This plate closes the top of a welded, watertight vehicle hull and carries a removable deck loaded with 1,960 N. From the middle of its top face, the side walls' inner top edges run 242 mm to each side, and the walls lean inward by 12°; the end frames stand 502 mm fore and aft with their tops 43 mm lower, and the fall starts at 390 mm. The deck, 482 × 740 mm, seals on the top face and is held by M8 screws at (±227, ±120), (±227, ±355) and (±75, ±355), whose sealed rivet nuts need 11 mm holes. A battery 370 mm wide and an electronics tray 670 mm long must pass through. We need 30 a year for outdoor use.

The roof has to be a flat seal seat in the middle and slope down to both end frames. One 6 mm sheet of 5052, laser cut and bent 21° at two lines, does both and avoids two welded seams across the hull. The alloy bends well at the 9 mm inner radius and can be welded.

The bends lie 390 mm from the middle, so the 740 mm deck rests wholly on flat metal. The hatch is 424 × 680 mm: the tray passes with 5 mm at each end, and the battery with 27 mm at each side. Its corners have a 25 mm radius.

That leaves a rim about 30 mm wide along the sides. Eight of the twelve 11 mm holes sit in its middle and four across the ends, all with more than 9 mm of metal on either side. Beyond the bends the plate widens from 484 to 502 mm, because the leaning walls stand further apart lower down.

The part in FreeCAD (millimetres):

```python
"""Roof plate. x runs across the hull and y along it; the middle of the top face lies at z = 315, not at the origin."""

import math

import FreeCAD as App
import Part
from FreeCAD import Vector

WHEELBASE = 780
MID = WHEELBASE / 2
WALL, BEND_R = 6, 9
HALF_WIDTH = 280
KNEE = 165
ROOF = 315
BROW = 272
LEAN = 12
OVERHANG = 112
SHELL = MID + OVERHANG
HATCH_X, HATCH_Y = 212, 340
DECK_SCREWS = [(s * 227, y) for s in (1, -1) for y in (-355, -120, 120, 355)] + [(x, e * 355) for x in (-75, 75) for e in (1, -1)]
RIVET_NUT = {6: (9, 13, 22), 8: (11, 15, 26), 10: (13, 19, 28)}  # hole, head, length


def cos(degrees):
    return math.cos(math.radians(degrees))


def tan(degrees):
    return math.tan(math.radians(degrees))


def outline(*corners):
    """A face through corners (x, y), or (x, y, radius) where they are rounded."""
    points = [Vector(c[0], c[1], 0) for c in corners]
    stops = []
    for k, (x, y, *radius) in enumerate(corners):
        point = points[k]
        if radius:
            r = radius[0]
            back = (points[k - 1] - point).normalize()
            ahead = (points(k + 1) if False else points[(k + 1) % len(points)]) - point
            ahead.normalize()
            angle = back.getAngle(ahead) / 2
            reach = r / math.tan(angle)
            middle = point + (back + ahead).normalize() * (r / math.sin(angle) - r)
            stops.append((point + back * reach, middle, point + ahead * reach))
        else:
            stops.append((point,))
    edges = []
    for stop, following in zip(stops, stops[1:] + stops[:1]):
        if len(stop) == 3:
            edges.append(Part.Arc(*stop).toShape())
        edges.append(Part.LineSegment(stop[-1], following[0]).toShape())
    return Part.Face(Part.Wire(edges))


def mirrored(*half):
    """The corners of an outline that is symmetric about its second axis."""
    return [*half, *[(-x, *rest) for x, *rest in reversed(half)]]


def bent(corners, thickness, radius):
    """The section of a bent sheet; the metal lies to the left of the line through the corners."""
    points = [Vector(x, y, 0) for x, y in corners]
    ways = [(b - a).normalize() for a, b in zip(points, points[1:])]
    near, far = [], []
    for k, point in enumerate(points):
        before, after = ways[max(k - 1, 0)], ways[min(k, len(ways) - 1)]
        across = Vector(0, 0, 1).cross(before + after) * (thickness / (1 + before.dot(after)))
        turn = before.cross(after).z
        radii = [(), ()] if abs(turn) < 1e-9 else [(radius + thickness,), (radius,)][:: 1 if turn > 0 else -1]
        near.append((point.x, point.y, *radii[0]))
        far.append((point.x + across.x, point.y + across.y, *radii[1]))
    return outline(*near, *reversed(far))


def lean_x(z):
    return HALF_WIDTH - (z - KNEE) * tan(LEAN)


half, brow_half = lean_x(ROOF) - WALL * cos(LEAN), lean_x(BROW) - WALL * cos(LEAN)
section = bent([(SHELL, BROW), (MID, ROOF), (-MID, ROOF), (-SHELL, BROW)], WALL, BEND_R)
section.Placement = App.Placement(Vector(-brow_half, 0, 0), App.Rotation(Vector(1, 1, 1), 120))
plate = section.extrude(Vector(2 * brow_half, 0, 0))

hatch = outline(*mirrored((HATCH_X, -HATCH_Y, 25), (HATCH_X, HATCH_Y, 25)))
openings = [hatch.translated(Vector(0, 0, ROOF)).extrude(Vector(0, 0, -WALL))]
for x, y in DECK_SCREWS:
    openings.append(Part.makeCylinder(RIVET_NUT[8][0] / 2, WALL, Vector(x, y, ROOF - WALL)))
plate = plate.cut(openings)

edge = mirrored((MID + 6, half), (SHELL, brow_half - 0.3), (SHELL, brow_half + 1))
for side in (1, -1):  # the edges follow the leaning sides
    plate = plate.cut(outline(*[(side * x, y) for y, x in edge]).extrude(Vector(0, 0, ROOF + 1)))

result = plate
Part.show(result)
```
